On the upper level of an eight-rotor spraying drone, this straight member carries one rotor forward from a rear crossbar. Measured along it from the crossbar's centreline, it starts on the floor of a bonded 25.3 mm socket at 25 mm, with a vertical 3 mm pin at 48. Clamps of 25 mm bore, each placed by a 4 mm dowel, grip it at 305.7 (a tie, from the left or the right), 407.2 (an antenna, dowel below), 449.2 (a post, dowel on top) and 828.3 (the rotor, dowel on top); the rotor's clamp covers 30 mm each way. The rotor lifts up to 72 N. Its 6 mm lead, with a 16 x 8 mm plug, enters from below at 100 through a grommet made for a 26 x 10 mm slot and leaves at the tip. It works in rain and farm chemicals. We need 60 a year, one design for both hands.

The clamps fix a 25 mm outside diameter, and the lead wants a hollow inside, so this is a tube. Beyond the post the rotor has a lever of 379 mm: 72 N gives 27 N m. With a 1 mm wall, the section at the post's dowel hole has a modulus of about 370 mm³, so the stress is about 74 MPa. 7075-T6 yields at about 500 MPa, which leaves room for the stress peak at the hole and for hard landings.

The 23 mm bore passes the plug. The lead's slot lies near the root, where the bending moment has fallen to about a quarter.

The tube is sawn to 833.3 mm and ends flush with the rotor's clamp. The holes are drilled in a jig: the dowels' through one wall, the pin's through both. The tie gets a hole on both sides, so that one piece serves left and right; the clamp covers the spare one. Black anodising protects the surface.

CAD program (CadQuery, mm):

```python
"""Upper front arm."""

from math import radians, sin
import cadquery as cq

ROTOR_Y = 355
ARM_ANGLE = 59  # front arms, from the x axis
ARM_TIP = 30  # tube beyond the rotor's axis
SIDE_POST_Y, TIE_Y = -30, 93
TUBE_D, TUBE_WALL = 25, 1
ENTRY = (26, 10)
ENTRY_ALONG = 100
DOWEL_HOLE_D = 4.1
PIN_D = 3
PIN_FROM = 23
SKEW_SEAT = 25
ANTENNA_Y = 6

DIAGONAL = 2 * ROTOR_Y / sin(radians(ARM_ANGLE))
FRONT_ARM_L = DIAGONAL - SKEW_SEAT + ARM_TIP
FRONT_MIDDLE = SKEW_SEAT + FRONT_ARM_L / 2


def from_root(y):
    """The distance along a front arm from the rear arm's axis."""
    return (ROTOR_Y - y) / sin(radians(ARM_ANGLE))


def on_front_arm(*spots):
    return [(from_root(y) - FRONT_MIDDLE, 0) for y in spots]


tube = cq.Workplane("YZ").circle(TUBE_D / 2).circle(TUBE_D / 2 - TUBE_WALL).extrude(FRONT_ARM_L / 2, both=True)

# place along the tube from its middle; an arm's z points toward the other level. Holes for the other hand lie under the same clamp
clamp_holes = cq.Workplane("XY").pushPoints(on_front_arm(-ROTOR_Y, SIDE_POST_Y)).circle(DOWEL_HOLE_D / 2).extrude(-TUBE_D)
antenna_hole = cq.Workplane("XY").pushPoints(on_front_arm(ANTENNA_Y)).circle(DOWEL_HOLE_D / 2).extrude(TUBE_D)
tie_holes = cq.Workplane("XZ").pushPoints(on_front_arm(TIE_Y)).circle(DOWEL_HOLE_D / 2).extrude(TUBE_D, both=True)

pin_hole = cq.Workplane("XY").center(PIN_FROM - FRONT_ARM_L / 2, 0).circle(PIN_D / 2).extrude(TUBE_D, both=True)
entry = cq.Workplane("XY").center(ENTRY_ALONG - FRONT_MIDDLE, 0).slot2D(*ENTRY).extrude(TUBE_D)

result = tube.cut(clamp_holes).cut(antenna_hole).cut(tie_holes).cut(pin_hole).cut(entry)
```
